This cover closes the left side of a mobile robot between two larger skirts. Behind it lie the fuses, so it is taken off often, and it carries a small control plate.

- Opening: 209.6 mm wide between the neighbours' edges. Their lower and upper edges are 200 mm apart, and the cover should line up with both. Datum is the opening's centre.
- Frame bars behind it have M4 threads at ±95 mm across and ±86 mm in height. The frame is welded, so allow half a millimetre of scatter.
- Control plate: 98 × 56 mm, centred 29 mm above the datum, with four M3 screws on 86 × 46 mm. It must come off from outside.
- Three devices on that plate reach through the cover at 29 mm pitch. Their nuts are 28 mm high and 24 mm wide.
- Indoor use, knocks from shoes and trolleys. 30 a year.

A flat panel is enough here, because the frame bars hold it close to both side edges. I cut it by laser from 2 mm 5052 sheet, 208 × 200 mm, which leaves a 0.8 mm seam on each side. The four screw holes are 5.2 mm for M4. Holes of 5 mm would absorb the frame's half millimetre only while they are bare: up to 0.08 mm of powder on their walls would leave 0.42 mm. At 5.2 mm it leaves 0.52 mm.

The devices pass through one window, 90 × 32 mm with 3 mm corners. The row of nuts measures 82 × 28 mm and goes through it with the plate attached. Three round holes large enough for the nuts would leave less than 1 mm of metal between them.

M3 threads don't hold in 2 mm aluminium, so four 4.3 mm holes take press-in nuts. They sit almost 5 mm from the window's edge. Holes of 4.2 mm would be 0.05 mm too small: the usual M3 nut has a shank of up to 4.22 mm and needs a hole of 4.25 to 4.33 mm. The blank is tumbled to break its edges. Then the nuts are pressed in, because powder would narrow their holes by over 0.1 mm, and the cover is powder coated with their threads plugged.

The model, in build123d:

```python
"""Side skirt."""

from functools import cache
from build123d import *

WIDTH = 600
SKIRT_LOW = 40
SKIRT_TOP = 240
SKIN = 2
COVER_HOLE = 5.2  # M4, with room for the frame's scatter and the powder
TAB_PAIR = 9
CROSS_Y = 104
SKIRT_ROWS = (54, 226)
DOOR_SCREW = CROSS_Y - TAB_PAIR
PANEL_Z = 169
PANEL_WINDOW = (90, 32)
PANEL_SCREWS = (86, 46)
NUT_HOLE = 4.3  # an M3 press-in nut needs 4.25 to 4.33
CORNERS = ((-1, -1), (1, -1), (-1, 1), (1, 1))  # signs of a rectangle's four corners
LOW = (Align.CENTER, Align.CENTER, Align.MIN)


def up(z):
    return Pos(0, 0, z)


def grid(dx, dy, z=0):
    return [Pos(x * dx / 2, y * dy / 2, z) for x, y in CORNERS]


def facing(origin, normal, x_dir):
    return Location(Plane(origin, x_dir=x_dir, z_dir=normal))


def on_side(hand, y, z):
    """On the outside of a long side, z outward."""
    return facing((hand * WIDTH / 2, y, z), (hand, 0, 0), (0, hand, 0))


DOOR_SCREWS = [on_side(-1, y, z) for y in (-DOOR_SCREW, DOOR_SCREW) for z in SKIRT_ROWS]
SOCKET_PLATE = on_side(-1, 0, PANEL_Z)


def half_section(*points):
    """A turned part's half section through (radius, z), or (radius, z, chamfer) where the corner is broken."""
    corners = []
    for k, p in enumerate(points):
        here = Vector(p[:2])
        corners += [here + (Vector(q[:2]) - here).normalized() * p[2] for q in (points[k - 1], points[(k + 1) % len(points)])] if len(p) > 2 else [here]
    return Face(Wire.make_polygon([(c.X, 0, c.Y) for c in corners]))


def sink(places, *profile):
    """Cuts a round hole of that (radius, z) profile at each place of the part being built; holes run toward -z."""
    tool = Solid.revolve(half_section((0, profile[0][1]), *profile, *([(0, profile[-1][1])] if profile[-1][0] else [])), 360, Axis.Z)
    add([tool.moved(p) for p in places], mode=Mode.SUBTRACT)


def drilled(places, d, depth, above=1):
    sink(places, (d / 2, above), (d / 2, -depth))


SIDE_PANEL = on_side(-1, 0, (SKIRT_LOW + SKIRT_TOP) / 2) * up(-SKIN)


@cache
def make_battery_door():
    with BuildPart() as door:
        Box(2 * CROSS_Y, SKIRT_TOP - SKIRT_LOW, SKIN, align=LOW)
        drilled([SIDE_PANEL.inverse() * p for p in DOOR_SCREWS], COVER_HOLE, SKIN + 1)
    return door.part


@cache
def make_side_skirt():
    window = SIDE_PANEL.inverse() * SOCKET_PLATE
    with BuildPart() as skirt:
        add(make_battery_door())
        with BuildSketch(Plane(window)):
            RectangleRounded(*PANEL_WINDOW, 3)
            with Locations(grid(*PANEL_SCREWS)):
                Circle(NUT_HOLE / 2)
        extrude(amount=-SKIN, mode=Mode.SUBTRACT)
    return skirt.part


result = make_side_skirt()
```
